A robot's smiling mouth fills a window in its face, a ball shell of 119 mm outer radius and 2.5 mm wall. The window is cut along a line from the ball's centre that points forward and 24.5 degrees down. Seen along that line, the lower lip is an arc of 39 mm radius centred 29 mm above it, the upper lip an arc of 75 mm radius centred 76.5 mm above it, and the corners are rounded to 2 mm. The mouth must look flush with the face, in its own colour, and must not come out when children pick at it. It is wiped clean, carries no load and is needed 150 times a year.

Painting a smile on the face would need masking and would wear under the cloth. A separate insert in tinted resin has its colour right through. Resin printing gives the ball-shaped front and the step behind it in one piece, with no mould to pay for at 150 a year.

The visible part follows the window with 0.2 mm of clearance all round, and its front has the face's own 119 mm radius, so it ends flush. Behind the shell a flange reaches 3 mm past the window on every side. It goes in from inside the head, so fingers outside cannot pull it through. Its front is a ball surface 0.1 mm short of the shell's inside, which leaves an even film of glue.

The back is flat, 109.5 mm from the ball's centre. That makes the lens about 9.4 mm thick in the middle and leaves the flange about 2 mm at the mouth's corners, where the ball curves away.

The model, in CadQuery:

```python
"""Mouth."""

import cadquery as cq

THIN_WALL = 2.5
GLUE_GAP = 0.1
PRINT_GAP = 0.2
HEAD_R = 119
EYE_BACK = 109
MOUTH_ARCS = ((39, 29), (75, 76.5))
MOUTH_TIP_R = 2


def ball(r):
    """A ball with its poles on the x axis, left and right of the mouth."""
    return cq.Workplane("XY").sphere(r).rotate((0, 0, 0), (0, 1, 0), 90)


def mouth_outline(more=0):
    (lower, lower_y), (upper, upper_y) = MOUTH_ARCS
    return (
        cq.Sketch()
        .push([(0, lower_y)])
        .circle(lower + more)
        .reset()
        .push([(0, upper_y)])
        .circle(upper - more, mode="s")
        .reset()
        .vertices()
        .fillet(MOUTH_TIP_R + more)
        .reset()
    )


back = EYE_BACK + 0.5

flange = (
    cq.Workplane("XY", origin=(0, 0, back))
    .placeSketch(mouth_outline(3))
    .extrude(HEAD_R)
    .intersect(ball(HEAD_R - THIN_WALL - GLUE_GAP))
)
result = (
    cq.Workplane("XY", origin=(0, 0, back))
    .placeSketch(mouth_outline(-PRINT_GAP))
    .extrude(HEAD_R)
    .intersect(ball(HEAD_R))
    .union(flange)
)
```
